Under the roof of a robotic mower's wet deck room, this part carries the height drive and the deck's links, and closes the roof's opening. Heights count down from the roof, x forward from the lift screw's axis. The opening spans x -66 to 20 and y ±19; 3.9 mm screws come from above at x -59, -14 and 31, y ±42, through 8 mm bosses that reach 1.2 mm down from the roof. A 46 × 32 mm gearmotor stands in the opening, with 2.9 mm screws at x 9 and -24, y ±9. Its screw moves a 12 mm push rod by 23.3 mm. The rod's head, 16 mm across flats and 14 high, must not turn, and a 12 × 18 × 4 seal wipes the rod. The shoe on the rod rises to 46.6 mm below the roof. Two links, 64 mm wide, pivot on 6 mm pins at x 38, heights 20 and 54. The rod carries up to 700 N, the lower pin 500 N upward. Yearly need: 30,000.

Motor, rod and link pins must keep their places under 700 N, so one moulding in glass-filled nylon holds them all. A 3 mm plate spans the opening. The load pulls the motor down onto it, so the motor's screws don't carry the deck.

A grooved rim takes a 3 mm sponge cord and lands on the roof when the cord is squeezed to 2.1 mm. All screw holes lie inside that line and are blind from below, so water has no way along the threads.

A sleeve hangs from the plate. Its hexagonal bore, 16.2 mm across flats at the bottom, stops the rod from turning, and its step catches the head at the lowest cut. The seal sits at its mouth, so screw and nut stay dry.

Two cheeks stand just outside the links. At the lower pin they are 3 mm thick, and 250 N on each gives 14 MPa in the hole. A front wall stiffens them, and two ribs stiffen the plate.

The part in FreeCAD (millimetres):

```python
"""Lift frame. X forward, Y left, Z up from the ground: the roof lies at z = 188, and the lift screw's axis at x = -98, y = 0."""

import math
import FreeCAD as App
import Part
from FreeCAD import Vector

SIDES = (-1, 1)
WALL = 3
PIN_DRAFT = 0.6  # degrees
BIG_PILOT = 3.15
BIG_BOSS = 8
SMALL_PILOT = 2.35
SMALL_BOSS = 6.2
DECK_ROOF = 188
GASKET_GAP = 1.2
SPONGE_CORD, SPONGE_GROOVE, SQUEEZE = 3, 3.4, 0.3  # the cord's thickness, its groove's width, and the share of its thickness by which it is squeezed
FRAME_CORNER = 12
WORM_BOX, WORM_SCREWS = (46, 32, 22), [(x, y) for x in (9, -24) for y in (-9, 9)]
CUT_HEIGHT, CUT_RANGE = 60, (20, 102)
LINK = 144
LINK_HALF = 32
FRAME_PIN_X, FRAME_PINS_Z, DECK_PINS_Z, PIN_D = -60, (134, 168), (40, 74), 6
LINK_ANGLE = math.degrees(math.asin((FRAME_PINS_Z[0] - CUT_HEIGHT - DECK_PINS_Z[0]) / LINK))
CHEEK_Y, CHEEK_T = LINK_HALF + 0.2, 4  # inner face and thickness at the root
LEVER = 41
PEG_D = 6
SHOE_FLANGE = 2
SHOE_GROOVE = PEG_D + 0.2
SHOE_HEIGHT = SHOE_GROOVE + 2 * SHOE_FLANGE
LIFT_SCREW_X = -98
LIFT_RANGE = [(h - CUT_HEIGHT) * LEVER / LINK for h in CUT_RANGE]
ROD_D = 12
ROD_HEAD = (18, 16, 14)
FRAME_PLATE = (-175, -50, 54)
FRAME_TOP = DECK_ROOF - GASKET_GAP
PEG_Z = FRAME_PINS_Z[0] - LEVER * math.sin(math.radians(LINK_ANGLE))
ROD_END, SHOE_FLOAT = PEG_Z - SHOE_HEIGHT / 2, LIFT_RANGE[1] + 0.2
ROD_TOP = FRAME_TOP - LIFT_RANGE[1]
SLEEVE_MOUTH, ROD_SEAL = ROD_END + SHOE_HEIGHT + SHOE_FLOAT, (12, 18, 4)  # screw and nut stay on the dry side of this seal
SLEEVE_D = 23
FRAME_SCREWS, FRAME_RIBS = [(x, s * 42) for x in (-157, -112, -67) for s in SIDES], (-112, -84)


def lean(height, degrees):
    return abs(height) * math.tan(math.radians(degrees))


def box(x0, x1, y0, y1):
    return [(x0, y0), (x1, y0), (x1, y1), (x0, y1)]


def grown(points, by):
    """A polygon with its sides moved outward."""
    way = math.copysign(1, sum(a[0] * b[1] - a[1] * b[0] for a, b in zip(points, points[1:] + points[:1])))
    out = []
    for a, b, c in zip(points[-1:] + points, points, points[1:] + points[:1]):
        m, n = (Vector(q[1] - p[1], p[0] - q[0], 0).normalize() * way for p, q in ((a, b), (b, c)))
        step = (m + n) * (by / (1 + m.dot(n)))
        out.append((b[0] + step.x, b[1] + step.y))
    return out


def outline(points, z, radius=0):
    """A closed wire at height z; a radius rounds its right-angled corners."""
    corners = [Vector(x, y, z) for x, y in points]
    if not radius:
        return Part.makePolygon(corners + corners[:1])
    arcs = []
    for a, b, c in zip(corners[-1:] + corners, corners, corners[1:] + corners[:1]):
        u, v = (a - b).normalize() * radius, (c - b).normalize() * radius
        arcs.append((b + u, b + (u + v) * (1 - math.sqrt(0.5)), b + v))
    edges = []
    for arc, following in zip(arcs, arcs[1:] + arcs[:1]):
        edges.append(Part.Arc(*arc).toShape())
        edges.append(Part.LineSegment(arc[2], following[0]).toShape())
    return Part.Wire(edges)


def block(points, z0, z1, draft, radius=0, grow=0):
    """A prism that has the outline at z0 and narrows toward z1 by the draft."""
    steps = ((z0, grow), (z1, grow - lean(z1 - z0, draft)))
    return Part.makeLoft([outline(grown(points, g), z, radius and max(radius + g, 0.2)) for z, g in steps], True, True)


def post(x, y, z0, z1, d, draft=0.0):
    """A round post of diameter d at z0 that widens toward z1 by the draft."""
    base, way, height = Vector(x, y, z0), Vector(0, 0, math.copysign(1, z1 - z0)), abs(z1 - z0)
    if draft:
        return Part.makeCone(d / 2, d / 2 + lean(height, draft), height, base, way)
    return Part.makeCylinder(d / 2, height, base, way)


def cored(x, y, mouth, end, d):
    """The hole that a core pin leaves: it narrows from its mouth."""
    return post(x, y, mouth, end, d, -PIN_DRAFT)


def rib(a, b, tip, root, thick=1.6):
    side = Vector(a[1] - b[1], b[0] - a[0], 0).normalize() * (thick / 2)
    return block([(p[0] + s * side.x, p[1] + s * side.y) for p, s in ((a, 1), (a, -1), (b, -1), (b, 1))], tip, root, -0.7)


def wall_round(points, tip, root, thick, radius=0):
    """A rib that runs all round an outline."""
    return block(points, tip, root, -0.7, radius, thick / 2).cut(block(points, tip, root, 0.7, radius, -thick / 2))


def side_view(points, y0, y1):
    """A profile of (x, z) points drawn out along Y."""
    corners = [Vector(x, y0, z) for x, z in points]
    return Part.Face(Part.makePolygon(corners + corners[:1])).extrude(Vector(0, y1 - y0, 0))


def end_view(points, x0, x1):
    """A profile of (y, z) points drawn out along X."""
    corners = [Vector(x0, y, z) for y, z in points]
    return Part.Face(Part.makePolygon(corners + corners[:1])).extrude(Vector(x1 - x0, 0, 0))


def groove_walls(line, radius, face):
    """A rim on a face, which the groove then parts into two walls. They land on the roof when the cord between them is squeezed."""
    return wall_round(line, face + GASKET_GAP, face, SPONGE_GROOVE + 3, radius)


def groove(line, radius, face):
    return wall_round(line, face + GASKET_GAP - SPONGE_CORD * (1 - SQUEEZE), face + GASKET_GAP, SPONGE_GROOVE, radius)


def pin_holes(x, heights, side):
    return [Part.makeCylinder((PIN_D + 0.1) / 2, CHEEK_T + 9, Vector(x, side * (CHEEK_Y - 1), z), Vector(0, side, 0)) for z in heights]


def cheeks(profile, root, tip):
    """A wall outside each side of the links."""
    thinner = lean(tip - root, 0.6)
    section = ((CHEEK_Y, root), (CHEEK_Y + CHEEK_T, root), (CHEEK_Y + CHEEK_T - thinner, tip), (CHEEK_Y + thinner, tip))
    return [side_view(profile, -50, 50).common(end_view([(s * y, z) for y, z in section], -300, 0)) for s in SIDES]


def frame_plan(grow=0):
    x0, x1, y = FRAME_PLATE
    return grown(box(x0, x1, -y, y), grow)


def frame_seal_line():
    return frame_plan(-4), FRAME_CORNER - 4, FRAME_TOP


def rod_stop():
    """The step in the sleeve on which the rod's head lands at the lowest cut."""
    return ROD_TOP - ROD_HEAD[2] + LIFT_RANGE[0]


front, under, low = FRAME_PLATE[1], FRAME_TOP - WALL, FRAME_PINS_Z[0] - 8
length, width, _ = WORM_BOX
motor_screws = [(LIFT_SCREW_X + x, y) for x, y in WORM_SCREWS]

plate = block(frame_plan(), FRAME_TOP, under, 2, FRAME_CORNER)
frame = plate.fuse([groove_walls(*frame_seal_line()), wall_round(frame_plan(-1.2), under - 2.4, under, 2, FRAME_CORNER - 1.2)]).removeSplitter()
frame = frame.cut(groove(*frame_seal_line()))

parts = cheeks([(front - 0.6, under), (front - 1.3, low), (FRAME_PIN_X - 7, low), (FRAME_PIN_X - 8, under - 20), (FRAME_PIN_X - 16, under)], under, low)
parts.append(rib((front - 2.2, -CHEEK_Y - 1.5), (front - 2.2, CHEEK_Y + 1.5), low + 0.5, under + 1, 1.2))
parts += [rib((x, 1.5 - FRAME_PLATE[2]), (x, FRAME_PLATE[2] - 1.5), under - 5.5, under + 1, 2) for x in FRAME_RIBS]
parts += [rib((LIFT_SCREW_X + 15 - length, s * (width / 2 + 1)), (LIFT_SCREW_X + 13, s * (width / 2 + 1)), FRAME_TOP + 2, FRAME_TOP - 1) for s in SIDES]  # they locate the motor
parts.append(post(LIFT_SCREW_X, 0, SLEEVE_MOUTH, under + 1, SLEEVE_D, 0.7))
parts += [post(x, y, under - 10, under + 1, BIG_BOSS, 1) for x, y in FRAME_SCREWS]
parts += [post(x, y, under - 9.5, under + 1, SMALL_BOSS, 1) for x, y in motor_screws]
frame = frame.fuse(parts).removeSplitter()

corner = (ROD_HEAD[1] + 0.2) / 2 / math.cos(math.radians(30))
hexagon = [(LIFT_SCREW_X + corner * math.cos(math.radians(a)), corner * math.sin(math.radians(a))) for a in range(0, 360, 60)]
frame = frame.cut(block(hexagon, rod_stop(), FRAME_TOP, -PIN_DRAFT))

holes = [post(LIFT_SCREW_X, 0, SLEEVE_MOUTH, SLEEVE_MOUTH + ROD_SEAL[2] + 0.3, ROD_SEAL[1]), post(LIFT_SCREW_X, 0, SLEEVE_MOUTH, rod_stop(), ROD_D + 0.2)]
holes += [cored(x, y, FRAME_TOP, under - 8, BIG_PILOT) for x, y in FRAME_SCREWS] + [cored(x, y, FRAME_TOP, under - 8, SMALL_PILOT) for x, y in motor_screws]
holes += [hole for s in SIDES for hole in pin_holes(FRAME_PIN_X, FRAME_PINS_Z, s)]
frame = frame.cut(holes).removeSplitter()

result = frame
Part.show(result)
```
